This upright carries a driven wheel between two wishbones. Two a robot, 40 a year; it works in mud and is painted.

Datum: the wheel axis and the upright's outer face, where the hub housing sits.
- Drive: a gearbox 72 mm across bolts on from inboard. Its 47 mm pilot, 9 mm long, reaches 3 mm into the housing. Four M5 screws on a 60 mm circle, at 45°, clamp all three.
- Suspension: one ball joint above and one below the axis, both 38 mm inboard. Steering: a third joint above, 56 mm inboard and 92 mm to the side.
- All three joints sit on welded-in bosses with 18 mm spigots, 6 mm long, whose seats are 51 mm above or below the axis. The ball's centre is 19 mm beyond the seat.

Loads: 900 N downward and 520 N across, either way, at the upper joint; up to 1.6 kN along the axis at the steering joint. Within 10 mm of the outer face, stay within 90 mm of the axis.

One folded piece joins everything: a C of 6 mm S420MC, with a web for the drive and an ear above and below for the joints. The 6 mm follows from the pilot and the spigots. The ears leave 90 mm between them, so the 72 mm gearbox passes with 9 mm on each side.

The upper ear is loaded hardest where it meets the web: 900 N x 35 mm + 520 N x 22 mm = 43 N m on a section 76 x 6 mm, or 94 MPa. The lower ear narrows toward its joint. The upper ear runs on sideways as the steering arm, about 36 mm wide. The track rod twists it with 1.6 kN x 22 mm, which makes about 90 MPa of shear.

The upper joint, level with the track rod, holds against its pull, but the 92 mm lever still turns the upright: 1.6 kN x 92 mm = 147 N m twists the web just below the upper ear, again 76 x 6 mm, with about 170 MPa of shear. With the 94 MPa of bending that equals 309 MPa, and plain S235 yields at 235 MPa: it would be overloaded there by about 30%. So the steel is S420MC, which yields at 420 MPa, 1.36 times that stress, and takes the same folds.

The blank is laser-cut and folded at an 8 mm inside radius. The ears keep their full width past the bends, so the folds stay straight. The M5 clearance holes are laser-cut in the blank together with the pilot's hole: the web stays flat between the folds, so they still match the housing.

The model, in OpenSCAD:

```openscad
// Right knuckle. x runs outward from the robot's middle, so the outer face lies at x = 278; the wheel axis is at y = z = 0, and z points up.

$fn = 96;
eps = 0.01;

CLEAR_5 = 5.5;
KINGPIN_X = 240;
BALL_Z = 70;
EYE_BALL_WIDTH = 16;
// of S420MC; S235 would yield below the upper ear
KNUCKLE_T = 6;
KNUCKLE_R = 8;
KNUCKLE_WIDTH = 76;
WEB_X = 272;
BOSS_SPIGOT = 18;
BOSS_HEIGHT = 11;
EAR_Z = BALL_Z - EYE_BALL_WIDTH / 2 - BOSS_HEIGHT;
ROD_Y = 92;
ROD_OUT_X = 222;
GEARBOX_BOLT_R = 30;
WHEEL_BEARING = [25, 47, 12];

hand = 1;

back = ROD_OUT_X - 30;
bend = WEB_X - KNUCKLE_R - 2;
half = KNUCKLE_WIDTH / 2;
eye = 18;
outer = WEB_X + KNUCKLE_T;

lower = [
    [outer, -half], [outer, half], [bend, half],
    [KINGPIN_X - eye, eye, 15], [KINGPIN_X - eye, -eye, 15],
    [bend, -half]
];
upper = [
    [outer, -half], [outer, half], [bend, half],
    [KINGPIN_X + 12, half + 6, 10],
    [ROD_OUT_X + eye - 2, ROD_Y + eye, 16], [ROD_OUT_X - eye - 2, ROD_Y + eye, 16],
    [KINGPIN_X - eye, eye, 30], [KINGPIN_X - eye, -eye, 15],
    [bend, -half]
];
// The section of the folded sheet, as (x, z)
folded = [
    [back, -EAR_Z],
    [outer, -EAR_Z, KNUCKLE_R + KNUCKLE_T], [outer, EAR_Z, KNUCKLE_R + KNUCKLE_T],
    [back, EAR_Z], [back, EAR_Z - KNUCKLE_T],
    [WEB_X, EAR_Z - KNUCKLE_T, KNUCKLE_R], [WEB_X, -EAR_Z + KNUCKLE_T, KNUCKLE_R],
    [back, -EAR_Z + KNUCKLE_T]
];

function xy(c) = [c[0], c[1]];
function unit(v) = v / norm(v);

// The arc of radius r that rounds corner p between its neighbours a and b
function arc(a, p, b, r) =
    let (
        u = unit(a - p),
        v = unit(b - p),
        h = acos(u * v) / 2,
        centre = p + unit(u + v) * r / sin(h),
        first = p + u * r / tan(h) - centre,
        start = atan2(first[1], first[0]),
        sweep = (180 - 2 * h) * sign(cross(p - a, b - p)),
        steps = max(2, ceil($fn * abs(sweep) / 360))
    )
    [for (k = [0 : steps]) centre + r * [cos(start + sweep * k / steps), sin(start + sweep * k / steps)]];

// A face through (u, v) or (u, v, corner radius)
module outline(corners) {
    n = len(corners);
    polygon([
        for (k = [0 : n - 1])
            let (c = corners[k])
            each len(c) > 2
                ? arc(xy(corners[(k + n - 1) % n]), xy(c), xy(corners[(k + 1) % n]), c[2])
                : [xy(c)]
    ]);
}

// A round hole that goes down from z = 0
module drill(d, depth) {
    translate([0, 0, -depth - eps])
        cylinder(d = d, h = depth + 2 * eps);
}

difference() {
    intersection() {
        union() {
            translate([0, 0, -EAR_Z])
                linear_extrude(EAR_Z + eps) outline(lower);
            linear_extrude(EAR_Z)
                outline([for (c = upper) len(c) > 2 ? [c[0], hand * c[1], c[2]] : [c[0], hand * c[1]]]);
        }
        rotate([90, 0, 0])
            linear_extrude(4 * ROD_Y, center = true) outline(folded);
    }

    translate([outer, 0, 0]) rotate([0, 90, 0])
        drill(WHEEL_BEARING[1] + 0.3, KNUCKLE_T);
    for (a = [45 : 90 : 315])
        translate([outer, GEARBOX_BOLT_R * cos(a), GEARBOX_BOLT_R * sin(a)]) rotate([0, 90, 0])
            drill(CLEAR_5, KNUCKLE_T);
    for (p = [[KINGPIN_X, 0, EAR_Z], [ROD_OUT_X, hand * ROD_Y, EAR_Z]])
        translate(p) drill(BOSS_SPIGOT + 0.2, KNUCKLE_T);
    translate([KINGPIN_X, 0, -EAR_Z]) rotate([180, 0, 0])
        drill(BOSS_SPIGOT + 0.2, KNUCKLE_T);
}
```
